This part turns a citrus half over a strainer and squeezes it, with up to 6 kN from two links. Measured from the 10 mm cross axle that joins it to the links, a vertical 14 mm ram must stand in it, down to 10.5 mm below the axle, and be pinned by it; the links' bushes face it at 16.5 mm either side, and the axle must not spin. At the lowest point the strainer's crown is 20 mm below the axle, with a radius of about 12 mm, and its cone falls to radius 48 mm at 55 mm below, inside a funnel wall that leaves a radius of 54 mm free; peel needs at least 4 mm. Fruit is up to 85 mm across, and on the way up the part is stopped by a flange 22 mm across, 119.2 mm above the axle's lowest position, after 99.7 mm. It is wet with acid juice, wiped daily, and made 30,000 times a year.

Cone, neck and ears are one investment casting in 304 stainless steel. Acid juice asks for the steel, and one piece leaves no weld seams to polish or to hold pulp.

The cup is 102 mm across, with a mouth of 97 mm for 85 mm fruit. Its hollow follows the strainer's slope and leaves 4.6 mm at the tightest place. The wall is 2.5 mm at the rim and thickens toward the neck, where the force comes in and the metal is fed during casting.

The neck is 22 mm thick, so 4 mm remain around the ram's bore and 4.5 mm under its floor. Its top, 19.5 mm above the axle, is the upward stop.

The ears are 18 mm wide and faced at 16.25 mm, with 0.25 mm of play to each link. A small pad behind the right ear takes an M5 screw that keeps the axle from turning.

CAD program (CadQuery, mm):

```python
"""Pressing cup."""

import cadquery as cq

WAX_STOCK = 0.8
END_PLAY = 0.25
RAM_D = 14
WRIST_D = 10
BUSH_T = 1
WRIST_IN = 17.5
EAR_Y = WRIST_IN - BUSH_T - END_PLAY
CUP_R, CUP_WALL, CUP_RIM, CUP_LIP, CUP_APEX = 51, 2.5, -48, 3, -10
CUP_CROWN, CUP_CROWN_R = -15, 12  # the wall thickens toward the neck
NECK_D, NECK_TOP, EAR_W, EAR_FACE = 22, 19.5, 18, 14
RAM_END = -10.5  # it stands on the floor of its bore
PINCH_D = 5
PINCH_X, PINCH_Y, PINCH_PAD_W = 12, 11.5, 9  # its pad, behind the right ear
SIDES = (-1, 1)


def cup_casting():
    outside = (
        cq.Workplane("XZ")
        .polyline([(0, CUP_RIM), (CUP_R, CUP_RIM), (CUP_R, CUP_RIM + CUP_LIP), (NECK_D / 2, CUP_APEX),
                   (NECK_D / 2, NECK_TOP + WAX_STOCK), (0, NECK_TOP + WAX_STOCK)])
        .close()
        .revolve(360, (0, 0, 0), (0, 1, 0))
        .edges("%CIRCLE").edges("not >Z").fillet(1)
    )
    ears = (
        cq.Workplane("XZ")
        .center(0, CUP_CROWN)
        .slot2D(-2 * CUP_CROWN + EAR_W, EAR_W, 90)
        .extrude(EAR_Y + WAX_STOCK, both=True)
    )
    # pad for the pinch screw
    pad = (
        cq.Workplane("YZ")
        .center(PINCH_Y, CUP_CROWN)
        .slot2D(-2 * CUP_CROWN + PINCH_PAD_W, PINCH_PAD_W, 90)
        .extrude(-PINCH_X)
    )
    hollow = (
        cq.Workplane("XZ")
        .polyline([(0, CUP_RIM), (CUP_R - CUP_WALL, CUP_RIM), (CUP_R - CUP_WALL, CUP_RIM + 2),
                   (CUP_CROWN_R, CUP_CROWN), (0, CUP_CROWN)])
        .close()
        .revolve(360, (0, 0, 0), (0, 1, 0))
        .edges("%CIRCLE").edges("not <Z").fillet(3)
    )
    return outside.union(ears).union(pad).cut(hollow)


neck_stock = cq.Workplane("XY", origin=(0, 0, NECK_TOP)).circle(NECK_D).extrude(2 * WAX_STOCK)
cup = (
    cup_casting()
    .cut(neck_stock)
    .faces(">Z").workplane(origin=(0, 0, 0))
    .hole(RAM_D, NECK_TOP - RAM_END)
)
for side in SIDES:  # the ears' faces
    cup = cup.cut(
        cq.Workplane("XY")
        .box(2 * EAR_W, 2 * WAX_STOCK, 2 * EAR_FACE)
        .translate((0, side * (EAR_Y + WAX_STOCK), 0))
    )
cup = cup.cut(cq.Workplane("XZ").circle(WRIST_D / 2).extrude(2 * EAR_Y, both=True))
cup = cup.cut(cq.Workplane("YZ").center(PINCH_Y, 0).circle(PINCH_D / 2).extrude(-PINCH_X))

result = cup
```
